In a small peristaltic pump head for rinsing water, the track is held to its mounting plate by a single screw, so something has to centre it on the motor. That is this part's job, and it also closes the track's rear. All heights are from the plate's front face.

The plate is 4 thick and has a 22.2 hole. The motor's 22 mm pilot stands in that hole from behind, up to 3 below the front face. The track has a recess at its rear, 41 across and 2 deep, behind a bore of 39. An 8 mm shaft passes through the middle. Two rollers turn at up to 100 rpm with their ends 2.2 above the plate, and may touch the part. Between roller and track there is a gap of 2.7 for a tube whose two walls add up to 3.2; the tube must stay shut all the way round. 40 a year.

What matters here is concentricity, because the tube is squeezed by only 0.5 mm. A stepped disc turned in one chucking has both centring diameters true to each other.

The spigot is 22 across, 0.1 clear all round in the plate, and 2.5 long, so it stops 0.5 short of the motor's pilot. The rim is 40.9, 0.05 clear in the track's recess. With the motor's own 0.1 in the plate, the track can be off centre by 0.25 at worst. The roller gap then varies from 2.45 to 2.95. Play in the rotor and rollers can add 0.08, which is still under 3.2, so the tube stays shut.

The disc is 2 thick and fills the recess, so the track's step holds it down on the plate without a fastener. The rollers run 0.2 above it. I use acetal because they may rub on it, wet or dry. The bore is 9, which leaves 0.5 round the shaft. Small chamfers on spigot and rim help assembly.

CAD program (build123d, mm):

```python
"""Pump floor. Centres the track on the plate."""

from build123d import *

SIDES = (-1, 1)
PUMP_DRIVE = dict(d=36, long=39.5, pilot=22, rise=2.5, shaft=8, out=20, motor=(35.8, 57), fix=[(i * 9.9, j * 9.9) for i in SIDES for j in SIDES], deep=7)
TRACK_FLOOR = 2
FLOOR_D = 41


def outline(points, radii=None):
    """A polygon; radii gives the fillets by the corners' numbers."""
    with BuildSketch() as sketch:
        Polygon(*points, align=None)
        for k, r in (radii or {}).items():
            fillet(sketch.vertices().sort_by_distance((*points[k], 0))[0], r)
    return sketch.sketch


def turned(points, radii=None, mode=Mode.ADD):
    """A half section (radius, height), revolved about z."""
    revolve(Plane.XZ * outline(points, radii), Axis.Z, mode=mode)


bore, pilot, rim = PUMP_DRIVE["shaft"] / 2 + 0.5, PUMP_DRIVE["pilot"] / 2, FLOOR_D / 2 - 0.05
with BuildPart() as floor:
    turned([(bore, -2.5), (pilot - 0.3, -2.5), (pilot, -2.2), (pilot, 0), (rim, 0), (rim, TRACK_FLOOR - 0.3), (rim - 0.3, TRACK_FLOOR), (bore, TRACK_FLOOR)])

result = floor.part
```
